In a robot's forearm drive, a layshaft's pinion meshes with a large wheel. The teeth aren't ground, so their play must be set after assembly, from outside the oil-filled housing. One such piece carries each end of the layshaft.

- Seat in the aluminium casting: a blind bore of 26 mm, 19 mm deep, then a hole of 8.2 mm through the remaining 8 mm wall.
- Outside the wall there is a flat seat for a sealing nut M8, 6.5 mm high.
- It holds a needle bearing of 12 × 19 × 16 mm.
- The bearing must shift by at least 0.25 mm toward and away from the wheel.
- Radial load at peak torque: 3.5 kN.
- A screwdriver must turn it and show which way it is set.
- 3,000 a year, two per arm.

Turning a bearing seat that lies off centre in a round cup shifts the shaft without slides or shims. The throw is 0.3 mm. Starting across the line between the gears, a quarter turn either way moves the layshaft by 0.3 mm, which changes the play by 2 × 0.3 × tan 20° = 0.22 mm.

The cup is turned from 42CrMo4, and its bearing bore is then cut off centre on the mill. The body fills the seat, 26 mm across and 19 mm long, and presses on the aluminium with only 3,500 / (26 × 19) = 7 MPa. The bore is 16.5 mm deep, which leaves a floor of 2.5 mm and a wall of 3.2 mm at the thinnest.

An M8 stem passes through the wall and ends 2 mm past the nut, with a screwdriver slot in line with the throw. The load tries to turn the cup with at most 3.5 kN × 0.3 mm = 1 Nm, which the tightened nut holds.

The slot alone looks the same after half a turn, so it shows the line of the throw but not to which side the bore lies. With one cup half a turn wrong, the layshaft's ends would stand 0.6 mm out of line. So the slot's floor has a dot, 1 mm across and 0.5 mm deep, 2 mm from the stem's middle on the side toward which the bore is offset. In the arm, the dots of both cups must point the same way.

The model, in FreeCAD:

```python
"""Eccentric cup. Both cups are turned alike until the mesh has its play, and locked by their nuts."""

import FreeCAD as App
import Part
from FreeCAD import Vector

SNUG = 0.01
EDGE = 0.5


def revolved(points, x=0):
    """The solid turned from (radius, z) points about the upright axis at x."""
    line = [Vector(x + r, 0, z) for r, z in points]
    face = Part.Face(Part.makePolygon(line + line[:1]))
    return face.revolve(Vector(x, 0, 0), Vector(0, 0, 1), 360)


def housing_bore(outside):
    return outside - SNUG  # M7


CUP_D, CUP_LENGTH, CUP_WALL, CUP_THROW, STEM_D, SEAL_NUT = 26, 19, 8, 0.3, 8, (13, 6.5)  # two eccentric cups carry the layshaft
NK1216_OUTSIDE, NK1216_WIDTH = 19, 16
CUP_DEPTH = NK1216_WIDTH + 0.5
STEM_OUT = SEAL_NUT[1] + 2
STEM_END = CUP_LENGTH + CUP_WALL + STEM_OUT


def setting_slot(z0):
    """Across the stem of an eccentric, in line with its throw."""
    length, width, depth = 10, 2.5, 2
    return Part.makeBox(length, width, depth, Vector(-length / 2, -width / 2, z0 - depth))


cup_r = (CUP_D - SNUG) / 2
stem_r = STEM_D / 2
cup = revolved([
    (0, 0),
    (cup_r - EDGE, 0),
    (cup_r, EDGE),
    (cup_r, CUP_LENGTH - EDGE),
    (cup_r - EDGE, CUP_LENGTH),
    (stem_r, CUP_LENGTH),
    (stem_r, STEM_END - EDGE),
    (stem_r - EDGE, STEM_END),
    (0, STEM_END),
])

# needle bearing seat
seat_r, lead = housing_bore(NK1216_OUTSIDE) / 2, 0.5
seat = revolved([
    (0, 0),
    (seat_r + lead, 0),
    (seat_r, lead),
    (seat_r, CUP_DEPTH),
    (0, CUP_DEPTH),
], CUP_THROW)
cup = cup.cut(seat)

cup = cup.cut(setting_slot(STEM_END))

# dot on the bore's side
dot = Part.makeCylinder(0.5, 1.5, Vector(2, 0, STEM_END - 2 - 0.5))
cup = cup.cut(dot)  # in the slot's floor; both cups' dots point the same way

result = cup
Part.show(result)
```
